On a Ø0.8 mm motor shaft, flatted to 0.7 mm, sits the gear that starts a servo's reduction: it drives a greased 50-tooth acetal wheel at 5:1 (module 0.2, 25° pressure angle, Ø9.8 mm, axis 5.77 mm away) with up to 1.5 mN m at stall and 23,400 rpm without load. Taking the floor under the gears as z 0, the flat runs from z −0.1 to the shaft's end at z 1.2, the wheel lies from z 0.2 to 0.9, and a second wheel of Ø9.6 mm on the same far axis passes overhead at z 2.2, while the rotor floats a little endways. The hull is damp, the mesh has little backlash to spare, and 300,000 are needed a year.

5:1 against 50 teeth fixes ten teeth. Acetal suits the mesh because it hardly swells in damp and, with the grease, runs well on the acetal wheel; dry, the pair would wear and squeak. The part is moulded in a three-plate tool with wire-eroded teeth.

The teeth are 1.4 mm long and cover the 0.7 mm wheel with 0.2 mm below and 0.5 mm above, so end float never uncovers it. They must stop there: at 1.24 mm radius they reach under the overhead wheel, whose edge is 0.97 mm from this axis. Ending at z 1.4 keeps them 0.8 mm below it.

A plain Ø1.5 mm cap continues to 2 mm. It stays outside that wheel's edge by 0.22 mm and closes the bore. Gating in the middle of the cap leaves no weld line in the rim.

The blind bore is 1.2 mm deep, so its floor sets the height on the shaft. The flat carries the torque, so 0.015 mm of interference is enough over a wall of 0.41 mm.

The model, in CadQuery:

```python
"""Motor pinion. The shaft's flat drives it, so the press is light; the floor of the blind bore sets its height.
The teeth end well under the overhead wheel, for the rotor's end play, and a plain cap closes the bore."""

from math import acos, atan2, cos, hypot, pi, radians, sin, sqrt, tan
import cadquery as cq

LEAD_IN = 0.3
MODULES, PRESSURE_ANGLE = [0.2, 0.25, 0.35, 0.4], 25
PINION_TEETH, WHEEL_TEETH = [10, 10, 8, 7], [50, 39, 28, 23]
PINION_R, WHEEL_R = [1.24, 1.59, 1.81, 1.88], [4.9, 4.92, 4.8, 4.9]  # over the tips
PINION_SHIFTS = [0.2, 0.45, 0.2, 0.3]  # each wheel takes the shift that closes its mesh at the tight centres
TIGHT_CENTRES = [5.75, 6, 6, 6]
THINNING = 0.03  # of each tooth, in modules
ROOT_CLEARANCES, ROOT_FULLNESS = [0.05, 0.03, 0.05, 0.05], 0.9  # under the mate's tip, and the weight of the elliptic fillet there
LIGHT_PRESS = 0.015
PINION_H, PINION_BORE_DEPTH, PINION_FACE, PINION_CAP_D = 2, 1.2, 1.4, 1.5  # motor pinion
MOTOR_SHAFT_D = 0.8
MOTOR_SHAFT_FLAT = 0.7


def polar(radius, angle):
    return radius * cos(angle), radius * sin(angle)


def involute(angle):
    return tan(angle) - angle


def pinion_plan(stage, toward):
    """The pinion of a stage, with a tooth toward its wheel.
    Involute teeth; below the mate's last contact each root is one elliptic fillet."""
    module, alpha, centres = MODULES[stage], radians(PRESSURE_ANGLE), TIGHT_CENTRES[stage]
    all_teeth = PINION_TEETH[stage] + WHEEL_TEETH[stage]
    working = acos(module * all_teeth / 2 * cos(alpha) / centres)
    teeth, tip, mate_tip, shift = PINION_TEETH[stage], PINION_R[stage], WHEEL_R[stage], PINION_SHIFTS[stage]
    base = module * teeth / 2 * cos(alpha)
    mate_base = centres * cos(working) - base
    foot = hypot(base, max(centres * sin(working) - sqrt(mate_tip ** 2 - mate_base ** 2), 0))
    root = centres - mate_tip - ROOT_CLEARANCES[stage]
    radii = [foot + (tip - foot) * (k / 5) ** 1.5 for k in range(6)]

    def half(radius):
        return (pi / 2 + 2 * shift * tan(alpha) - THINNING) / teeth + involute(alpha) - involute(acos(base / radius))

    # The fillet's corner lies where the flank's tangent meets the root's
    gap = pi / teeth
    start = cq.Vector(*polar(foot, half(foot)))
    flank = cq.Vector(*polar(1, half(foot) - acos(base / foot)))
    outward = cq.Vector(*polar(1, gap))
    corner = start + flank * ((root - start.dot(outward)) / flank.dot(outward))

    def fillet_point(t):
        """Radius and angle of a point on the fillet, from the flank at 0 to the middle of the gap at 1."""
        a, b, c = (1 - t) ** 2, 2 * t * (1 - t) * ROOT_FULLNESS, t ** 2
        point = (start * a + corner * b + outward * (root * c)) * (1 / (a + b + c))
        return hypot(point.x, point.y), atan2(point.y, point.x)

    # Each curve as radii and angles from the middle of its tooth
    rise = [(r, -half(r)) for r in radii]
    fall = [(r, half(r)) for r in reversed(radii)]
    fillet = [fillet_point(k / 8) for k in range(9)]
    valley = fillet + [(r, 2 * gap - angle) for r, angle in reversed(fillet[:-1])]

    plan = cq.Workplane("XY")
    for k in range(teeth):
        middle = radians(toward) + 2 * gap * k
        plan = (
            plan.spline([polar(r, middle + angle) for r, angle in rise])
            .threePointArc(polar(tip, middle), polar(tip, middle + half(tip)))
            .spline([polar(r, middle + angle) for r, angle in fall])
            .spline([polar(r, middle + angle) for r, angle in valley])
        )
    return plan.close()


def key_plan(diameter, across_flat):
    """The D section that keys a gear to its shaft."""
    radius = diameter / 2
    x = across_flat - radius
    y = sqrt(radius ** 2 - x ** 2)
    return cq.Workplane("XY").moveTo(x, -y).threePointArc((-radius, 0), (x, y)).close()


def mouth(diameter, size):
    """The cone that cuts a 45 degree lead-in at a bore which opens downward."""
    return cq.Workplane(obj=cq.Solid.makeCone(diameter / 2 + size, diameter / 2, size))


bore = MOTOR_SHAFT_D - LIGHT_PRESS
result = (
    pinion_plan(0, 0)
    .extrude(PINION_FACE)
    .union(cq.Workplane("XY").circle(PINION_CAP_D / 2).extrude(PINION_H))
    .cut(key_plan(bore, MOTOR_SHAFT_FLAT - LIGHT_PRESS).extrude(PINION_BORE_DEPTH))
    .cut(mouth(bore / 2, LEAD_IN))
)
```
